We need a fixed shoulder near the tip of each drone arm, for the motor mount to butt against. The arm is a 20 mm aluminium tube with a 1.5 mm wall, and it mustn't be drilled or notched here.

The mount's inboard end is a flat face square to the tube, 24 mm high and 34.5 mm wide. A lamp housing ends 19.5 mm inboard of that face, so the shoulder has to fit between the two. The mount with its motors and propellers weighs about 0.6 kg; at 3 g along the arm it pushes with some 18 N. The part is in plain view, and out in rain and sun. One per arm, 240 a year.

With no holes allowed, I bond a plain ring to the tube. It's turned from 6061 tube, the arm's own metal, so the two expand together and the bond isn't strained by heat.

The bore is 20.1 mm, which leaves 0.05 mm all round for adhesive. At 16 mm long the bond covers about 1,000 mm², so 18 N is only 0.02 MPa; the length is there to keep the ring square on the tube. It leaves 3.5 mm to the lamp housing. The outside is 24 mm, level with the top and bottom of the mount, and gives a shoulder nearly 2 mm high.

Both ends of the bore have a 0.3 mm lead-in to start the ring on the tube. The outer edge is broken by 0.8 mm at the inboard end, where it shows, and by only 0.3 mm at the end that meets the mount. Anodising finishes it.

The part in OpenSCAD (millimetres):

```openscad
// Arm collar.

$fn = 96;

LEAD_IN = 0.3;
GLUE = 0.05;
ARM_D = 20;
COLLAR_D = 24;
COLLAR_L = 16;
FOOT_CHAMFER = 0.8;

// The half section of the collar, x is the radius and y the height.
module collar_section() {
    inner = ARM_D / 2 + GLUE;
    outer = COLLAR_D / 2;
    polygon([
        [inner, LEAD_IN],
        [inner + LEAD_IN, 0],
        [outer - FOOT_CHAMFER, 0],
        [outer, FOOT_CHAMFER],
        [outer, COLLAR_L - LEAD_IN],
        [outer - LEAD_IN, COLLAR_L],
        [inner + LEAD_IN, COLLAR_L],
        [inner, COLLAR_L - LEAD_IN]
    ]);
}

rotate_extrude() collar_section();
```
